Please design the upright that holds the lane guides over a conveyor. A pair of them carries a cross rod from which the guides hang.

Take the bottom edge of the side frame as zero. The frame is 8 mm steel, 175 high, with two M8 threads one above the other, at 25 and 135 mm. The rod is 20 mm thick, square to the frame, with its axis at 413. It ends level with the frame's outer face and has an M8 thread 21 deep in its end.

A jam can push the rod end outward, or along the line, with 100 N. The guides must not shift by more than half a millimetre. The hall is damp. Each packing line has eight, so plan for 320 a year.

A piece of flat bar does this: 50 x 25 mm aluminium, sawn to 439 mm and drilled. It needs no paint in the damp, only anodising.

The push outward bends it across its thin side. From the upper frame screw to the rod is 278 mm. The two screws are 110 mm apart, so with 100 N the rod end moves 100 x 278² x (278 + 110)/(3 x 69,000 x 65,100) = 0.22 mm, inside the half millimetre. At the screw hole the stress is about 6.5 MPa, so stiffness governs.

The bar stands on the frame's outer face, from its bottom edge up, so both M8 screws pass straight through into the frame. Their 110 mm spacing resists the push along the line.

The rod butts against the post's inner face, and an M8 screw through the post holds it. That head is sunk 8.5 mm, flush with the outside. The bar ends 26 mm above the rod's axis.

The model, in CadQuery:

```python
"""Bridge post. y is the height above the floor, so the side frame's bottom edge is at 725; z points outward from the frame's outer face."""

import cadquery as cq

CLEARANCE = {3: 3.4, 4: 4.5, 5: 5.5, 6: 6.6, 8: 9, 10: 11, 12: 13.5, 16: 17.5, 20: 22}
HEAD = {3: 5.5, 4: 7, 5: 8.5, 6: 10, 8: 13, 10: 16, 12: 18, 16: 24, 20: 30}  # ISO 4762
FRAME_LOW = 725
AXLE_Z = 815
POST = (50, 25)
BRIDGE_Z = 1138

POST_SPOTS = [(0, AXLE_Z - 10 + y) for y in (-110 / 2, 110 / 2)]

rods = (BRIDGE_Z,)

top = rods[0] + 26
result = (
    cq.Workplane("XY", origin=(0, FRAME_LOW, 0))
    .box(POST[0], top - FRAME_LOW, POST[1], centered=(True, False, False))
    .faces(">Z")
    .workplane(origin=(0, 0, POST[1]))
    .pushPoints(POST_SPOTS)
    .hole(CLEARANCE[8])
    .pushPoints([(0, z) for z in rods])
    .cboreHole(CLEARANCE[8], HEAD[8] + 2, 8.5)
)
```
